Each leg of a six-legged walking toy needs a cover that hides its shin and that a child can pull at without getting it off; 900,000 are needed a year, for indoor play. Measured outward from the cover's open side, which faces the hub, and up from the ground, the shin reaches out 17.2 mm and is 17.8 mm wide at a height of 38.7 mm, but below 18.5 mm its outer face lies at 9 mm, drawing back to 8.85 mm at a height of 8 mm, and it is 16 mm wide; a 2.6 mm screw comes through that face from the hub's side at a height of 15.8 mm, and the thigh enters from the same side, 18.4 mm wide and up to 57.4 mm high. A soft foot 14.4 mm wide fills the lowest 8 mm out to 14 mm, with a front that slopes outward as it rises, and the cover must trap it yet never touch the ground.

A single screw and an open back suggest a shell that slips on from outside. I mould it in ABS with walls of about 1.1 mm; the core leaves through the open side, so no slide is needed.

It is 26 mm wide and 23 mm deep, and its top is notched for the thigh. The screw's boss starts 9 mm in, flat against the shin, with 7.4 mm of pilot hole. A rib ties this boss to both flanks.

One screw alone would let the cover rock when its top is pulled, so a second rib bears on the shin 7 mm lower. The toe curls under the foot's sloping front and keeps it from dropping off, but stays about 1 mm above the ground, so that only the soft foot touches. Two slots and a shallow groove mark the front. The groove runs on along both flanks, just above the screw and the ribs, where a pull at the top bends the cover hardest. At 0.6 mm deep it would leave only about 0.5 mm of wall there, so I make it only 0.2 mm deep all round, and about 0.9 mm stays.

The part in CadQuery (millimetres):

```python
"""Leg cover."""

import math
import cadquery as cq

DRAFT, PIN_DRAFT = 0.7, 0.55
PILOT = 2.1
BOSS = 5.2
COVER_WALL = 1.1
COVER_CROWN = [(-2, 61.6), (5, 61.2), (12, 60), (17.8, 56.2), (21.6, 48.8), (23.2, 37), (21.2, 20.3), (17, 8.6), (10, -1.6)]  # out, up: down the middle
COVER_FLANK = [(-2, 57), (4.4, 56.6), (10.2, 55.4), (14.4, 52), (17, 45.8), (18, 36), (17, 20.3), (13.8, 9.2), (8, -0.8)]  # and 14 to each side
COVER_WIDTHS = [(-6, 9.1), (20.3, 11), (46, 13), (66, 12.6)]  # height, half width
COVER_SLOTS, COVER_GROOVE, COVER_SCREW_Z, SHIN_WEB = (25.5, 33.3), 20.3, 15.8, 9
GROOVE_DEPTH = 0.2  # leaves about 0.9 of the wall, where a pull at the top bends it hardest


def inward(x, z):
    """A workplane at x and z that faces the open side."""
    return cq.Workplane(cq.Plane(origin=(x, 0, z), xDir=(0, 1, 0), normal=(-1, 0, 0)))


def rounded(width, height, r):
    return cq.Sketch().rect(width, height).vertices().fillet(r)


def post(d, x0, x1, draft):
    """A round post on the screw's axis, d across at x0, narrowing by the draft toward x1."""
    h = x1 - x0
    r = d / 2 - h * math.tan(math.radians(draft))
    return cq.Workplane(obj=cq.Solid.makeCone(d / 2, r, h, cq.Vector(x0, 0, COVER_SCREW_Z), cq.Vector(1, 0, 0)))


def cover_body(wall):
    """The cover's outside, the floor of its groove, or its room: x runs out from its open side, and z is the height above the floor."""
    rows, flanks = [], []
    for y, points in ((-14, COVER_FLANK), (0, COVER_CROWN), (14, COVER_FLANK)):
        curve = cq.Edge.makeSpline([cq.Vector(x, y, z) for x, z in points], parameters=[0, 7, 14, 21, 29, 40, 56, 68, 80])
        if wall:
            spots = [(curve.positionAt(k / 14), curve.tangentAt(k / 14)) for k in range(15)]
            curve = cq.Edge.makeSpline([p + cq.Vector(t.z, 0, -t.x) * (wall * 1.1) for p, t in spots], parameters=list(range(15)))
        corners = [curve.positionAt(1), cq.Vector(-4, y, -4), curve.positionAt(0)]
        rows.append(cq.Wire.assembleEdges([curve, *[cq.Edge.makeLine(a, b) for a, b in zip(corners, corners[1:])]]))
    for x in (-wall, 26):
        sides = [cq.Edge.makeSpline([cq.Vector(x, s * (half - wall - 0.026 * x), z) for z, half in COVER_WIDTHS]) for s in (1, -1)]
        ends = [cq.Edge.makeLine(sides[0].positionAt(k), sides[1].positionAt(k)) for k in (0, 1)]
        flanks.append(cq.Wire.assembleEdges([*sides, *ends]))
    body = cq.Workplane(obj=cq.Solid.makeLoft(rows)).intersect(cq.Workplane(obj=cq.Solid.makeLoft(flanks)))
    if wall < COVER_WALL:
        body = (
            body.edges()
            .filter(lambda e: abs(e.positionAt(0.5).y) > 8 and e.positionAt(0.5).x > 12)
            .fillet(1.3 - wall)
        )
    return body


SOLE_HALF = 7.2
SOLE_TOP = 8

room = cover_body(COVER_WALL)
# one rib ties the screw's boss to the flanks, and a lower one bears on the shin when the top is pulled
for x, z in ((SHIN_WEB + 0.3, COVER_SCREW_Z), (SHIN_WEB - 0.12, SOLE_TOP + 0.8)):
    room = room.cut(cq.Workplane("YZ", origin=(x, 0, z)).rect(26, 0.9).extrude(24 - x, taper=-PIN_DRAFT))
room = room.cut(post(BOSS, SHIN_WEB, 24, -DRAFT))

cover = cover_body(0).cut(room)
cover = cover.cut(post(PILOT + 0.06, SHIN_WEB, 16.4, PIN_DRAFT))  # cored hole for a thread-forming screw

# rounded toe
toe = (
    cq.Workplane("XZ")
    .moveTo(-2, 9)
    .lineTo(0, 7.5)
    .threePointArc((1.9, 2.9), (6.5, 1))
    .lineTo(16, 1.5)
    .lineTo(16, -6)
    .lineTo(-2, -6)
    .close()
    .extrude(15, both=True)
)
cover = cover.cut(toe)

# notch in which the sole shows
cover = cover.cut(inward(16, 0.2).placeSketch(rounded(2 * SOLE_HALF, 4.4, 0.6)).extrude(8, taper=DRAFT))

# notch over the thigh
thigh = cq.Workplane("XY", origin=(0.4, 0, 52)).rect(12.8, 20.8).extrude(13).edges("|Z").fillet(1.5)
cover = cover.cut(thigh)

for z in COVER_SLOTS:
    cover = cover.cut(inward(25, z).placeSketch(rounded(13.2, 5.4, 0.7)).extrude(10, taper=1.5))

band = inward(30, COVER_GROOVE).rect(32, 2).extrude(32, taper=DRAFT)  # the groove narrows toward the open side, for draft
cover = cover.cut(band.cut(cover_body(GROOVE_DEPTH)))

result = cover
```
